This is the left half of a small robot's head cover; its twin meets it on the middle plane. Sizes run from the neck's pitch axis, forward and up. The head's bracket has its flank 6 mm from the middle plane, with metal to fix to at (-24, 113) and (-46, 88). Inside sits a camera 90 mm wide and 25 high, centred 136 up, with its front at 51. It looks through a visor 1.8 mm thick that wraps the face, and whose side edge runs through (56, 172), (30, 157), (30, 119) and (64, 82). A light ring, 62 mm outside, 56 inside and 1.2 deep, lies flush round (-24, 113), lit by a lamp on the bracket. The neck joint, 70 mm wide, enters from below and tips 47° down and 20° up. It must come off for service. We need 50 a year, for indoor use with only knocks to bear.

Fifty doubly curved covers a year don't repay a mould, so the half is printed in PA12 powder and painted. The wall is 2 mm, and the crown is solid over its top 8 mm.

One M3 screw holds it, at the ear's centre, down a boss that rises from the bracket to the wall. A single screw would let the half turn, so a second boss ends in a 4.8 mm peg, 5 mm long, at the other fixing point.

The visor is taped on a ledge 3 mm wide behind its edge, with 0.3 mm of play, inside a rim raised by 0.8 mm. Glued there, it would keep the cover from coming off: it lies over the twin's ledge too, and would stop either half from sliding out the 5 mm that frees its peg. So the tape is removable and double-sided, 3 mm wide and 0.2 mm thick, and the ledge lies 2 mm under the skin, which takes the tape and the visor's 1.8 mm. The twin's ledge is as deep, and neither gets glue. A suction cup draws the visor off forward before the halves. It goes back on fresh tape, and the camera's calibration is then checked through it. The light ring has a groove with 0.2 mm of play on each side. Three quarter-circle slots, 1.6 mm wide, pass the lamp's light to it through the wall.

The lower edge is cut at 67 mm behind and falls to 35 mm in front, which leaves the neck open. The half stops 0.15 mm short of the middle plane.

CAD program (CadQuery, mm):

```python
"""Left helmet half."""

import math
import cadquery as cq

SCREW_CLEARANCE, SCREW_COUNTERBORE = 3.4, 6  # M3, ISO 273 medium
PRINT_PLAY = 0.2  # comes off the peg's diameter
WALL = 2
LINE_WIDTH, LINE_DEPTH = 1, 0.6  # panel lines
HEAD = ((32, 30, -22, 66), (54, 46, -50, 78), (80, 57, -63, 76), (115, 65, -73, 74), (145, 66, -75, 72), (172, 58, -63, 65), (194, 42, -42, 49),
        (206, 23, -20, 28), (211, 6, -2, 10))  # height over the neck axis, half width, back, front
CROWN = 8  # thickness of the helmet at its top
JAW = ((-90, 67), (-3, 67), (58, 35), (90, 35))
VISOR = ((30, 157), (30, 119), (64, 82), (95, 82), (95, 172), (56, 172))
VISOR_RIM, HELMET_PANEL = 0.8, ((-95, 170), (-55, 173, 8), (-41, 181, 24), (-5, 179, 30), (19, 118, 60), (45, 89, 20), (52, 20), (-95, 20))
VISOR_TAPE = 0.2  # removable, between visor and ledge: the visor comes off before the halves
EAR = (-24, 113)
EAR_RING = (62, 56)
HELMET_PEG = (-46, 88)
EAR_WINDOWS = (5, 125, 245)  # the lamp shines through three quarter circles under the ring
PEG = (5, 5)  # keeps a helmet half from turning on the screw in its ear
BRACKET_HALF = 6


def polar(radius, angle):
    return radius * math.cos(math.radians(angle)), radius * math.sin(math.radians(angle))


def side_plane(y=0, about=(0, 0)):
    """Sketches in x and z; a negative extrusion runs towards +y."""
    return cq.Workplane("XZ", origin=(about[0], y, about[1]))


def outline(*corners):
    """A polygon through (x, z), or (x, z, radius) where the corner is round."""
    points, bends = [cq.Vector(*c[:2]) for c in corners], []
    for before, p, after, corner in zip(points[-1:] + points, points, points[1:] + points[:1], corners):
        u, v, r = (before - p).normalized(), (after - p).normalized(), corner[2] if len(corner) > 2 else 0
        sine = u.cross(v).Length
        reach = r * (1 + u.dot(v)) / sine
        middle = p + (u + v) * (r / sine) - (u + v).normalized() * r
        bends.append((p + u * reach, middle, p + v * reach, r))
    path = side_plane().moveTo(bends[-1][2].x, bends[-1][2].y)
    for start, middle, end, r in bends:
        path = path.lineTo(start.x, start.y)
        if r:
            path = path.threePointArc(middle, end)
    return path.close()


def section(z, half, back, front, widest, power=2.4):
    """A closed curve across Z; power says how full it is (2 is an ellipse)."""
    edges = []
    for high in (front - widest, back - widest):
        turns = [k * math.pi / 400 for k in range(401)]
        rise = [abs(math.sin(t)) ** (2 / power) if 0 < k < 400 else 0 for k, t in enumerate(turns)]
        fine = [cq.Vector(widest + high * r, -half * math.copysign(abs(math.cos(t)) ** (2 / power), math.cos(t)), z) for t, r in zip(turns, rise)]
        run = [0]
        for a, b in zip(fine, fine[1:]):
            run.append(run[-1] + (b - a).Length)
        points = [fine[0]]
        for k in range(1, 16):
            s = run[-1] * k / 16
            i = max(j for j, length in enumerate(run) if length <= s)
            points.append(fine[i] + (fine[i + 1] - fine[i]) * ((s - run[i]) / (run[i + 1] - run[i])))
        points.append(fine[-1])
        ways = [cq.Vector(math.copysign(run[-1] / 16, way * high), 0, 0) for way in (1, -1)]
        edges.append(cq.Edge.makeSpline(points, tangents=ways, parameters=list(range(17)), scale=False))
    return cq.Wire.assembleEdges(edges)


def even(rows):
    """Rows at even steps, on curves through the given ones that never overshoot them."""
    steps = [math.hypot(b[0] - a[0], max(abs(v - u) for u, v in zip(a[1:4], b[1:4]))) for a, b in zip(rows, rows[1:])]
    rates = [[(v - u) / h for u, v in zip(a, b)] for a, b, h in zip(rows, rows[1:], steps)]
    slopes = [rates[0], *([2 * p * q / (p + q) if p * q > 0 else 0 for p, q in zip(a, b)] for a, b in zip(rates, rates[1:])), rates[-1]]
    count = max(round(sum(steps) / 15), 14)
    for i in range(count):
        s, k = i * sum(steps) / (count - 1), 0
        while k < len(steps) - 1 and s > steps[k]:
            s, k = s - steps[k], k + 1
        t, h = s / steps[k], steps[k]
        yield [(1 + 2 * t) * (1 - t) ** 2 * a + t * (1 - t) ** 2 * h * p + t * t * (3 - 2 * t) * b + t * t * (t - 1) * h * q
               for a, b, p, q in zip(rows[k], rows[k + 1], slopes[k], slopes[k + 1])]


def skin(rows, wall=0):
    """A smooth solid along z through rows of section sizes; with a wall, the room inside it."""
    rows = list(even(rows))
    if wall:
        inner = []
        for k, (z, half, back, front, widest) in enumerate(rows):
            a, b = rows[max(k - 1, 0)], rows[min(k + 1, len(rows) - 1)]
            inset = [wall * math.hypot(1, (b[i] - a[i]) / (b[0] - a[0])) for i in (1, 2, 3)]
            inner.append([z, half - inset[0], back + inset[1], front - inset[2], widest])
        rows = [row for row in inner if row[1] > 4 and row[2] + 4 < row[4] < row[3] - 4]
        rows[0][0] -= 0.5
    return cq.Workplane(obj=cq.Solid.makeLoft([section(*row) for row in rows]))


def head_skin(wall=0):
    return skin([(z, half, back, front, min(4 + max(80 - z, 0) / 3, (back + front) / 2 + 4)) for z, half, back, front in HEAD], wall)


def visor_block(grow=0):
    path = outline(*((x, z, 4) for x, z in VISOR))
    return (path.offset2D(grow) if grow else path).extrude(80, both=True)


def bent_slot(radius, start, end, width):
    """A slot round the ear, with round ends."""
    low, high, middle = radius - width / 2, radius + width / 2, (start + end) / 2
    return (
        side_plane(40, EAR)
        .moveTo(*polar(low, start))
        .threePointArc(polar(low, middle), polar(low, end))
        .tangentArcPoint(polar(high, end), relative=False)
        .threePointArc(polar(high, middle), polar(high, start))
        .tangentArcPoint(polar(low, start), relative=False)
        .close()
        .extrude(-40)
    )


# the visor is taped on it, inside a raised rim
ledge = (
    head_skin(-VISOR_RIM)
    .cut(head_skin(2 * WALL))
    .intersect(visor_block(3).cut(visor_block(-3)))
)

room = head_skin(WALL).intersect(cq.Workplane("XY").circle(100).extrude(HEAD[-1][0] - CROWN))

# a groove round an outline seen from the side, down to the skin floor
panel_line = (
    outline(*HELMET_PANEL).offset2D(LINE_WIDTH).extrude(-130)
    .cut(outline(*HELMET_PANEL).extrude(-130))
    .cut(head_skin(LINE_DEPTH))
)

helmet = (
    head_skin()
    .cut(room)
    .cut(panel_line)
    .cut(visor_block())  # the ledge narrows this window
    .union(ledge)
    .cut(visor_block(0.3).cut(head_skin(1.8 + VISOR_TAPE)))
    .cut(side_plane().polyline([*JAW, (JAW[-1][0], 0), (JAW[0][0], 0)]).close().extrude(80, both=True))
    .cut(cq.Workplane("XY").box(200, 100.15, 250, centered=False).translate((-100, -100, 0)))
)

# bosses that end in the wall of the shell
boss_limit = head_skin(WALL / 2)
for place in (EAR, HELMET_PEG):
    helmet = helmet.union(side_plane(BRACKET_HALF, place).circle(9.5 / 2).extrude(-70).intersect(boss_limit))

# the screw's head bears 3 above the foot of the ear's boss
helmet = (
    helmet
    .cut(side_plane(BRACKET_HALF, EAR).circle(SCREW_CLEARANCE / 2).extrude(-3))
    .cut(side_plane(BRACKET_HALF + 3, EAR).circle(SCREW_COUNTERBORE / 2).extrude(-70))
    .union(side_plane(BRACKET_HALF, HELMET_PEG).circle((PEG[0] - PRINT_PLAY) / 2).extrude(PEG[1]))
)

ear_blank = (
    side_plane(0, EAR)
    .circle(EAR_RING[0] / 2 + 0.2)
    .circle(EAR_RING[1] / 2 - 0.2)
    .extrude(-80)
    .cut(head_skin(1.2))
)
helmet = helmet.cut(ear_blank)
for a in EAR_WINDOWS:
    helmet = helmet.cut(bent_slot(sum(EAR_RING) / 4, a, a + 90, 1.6))

result = helmet
```
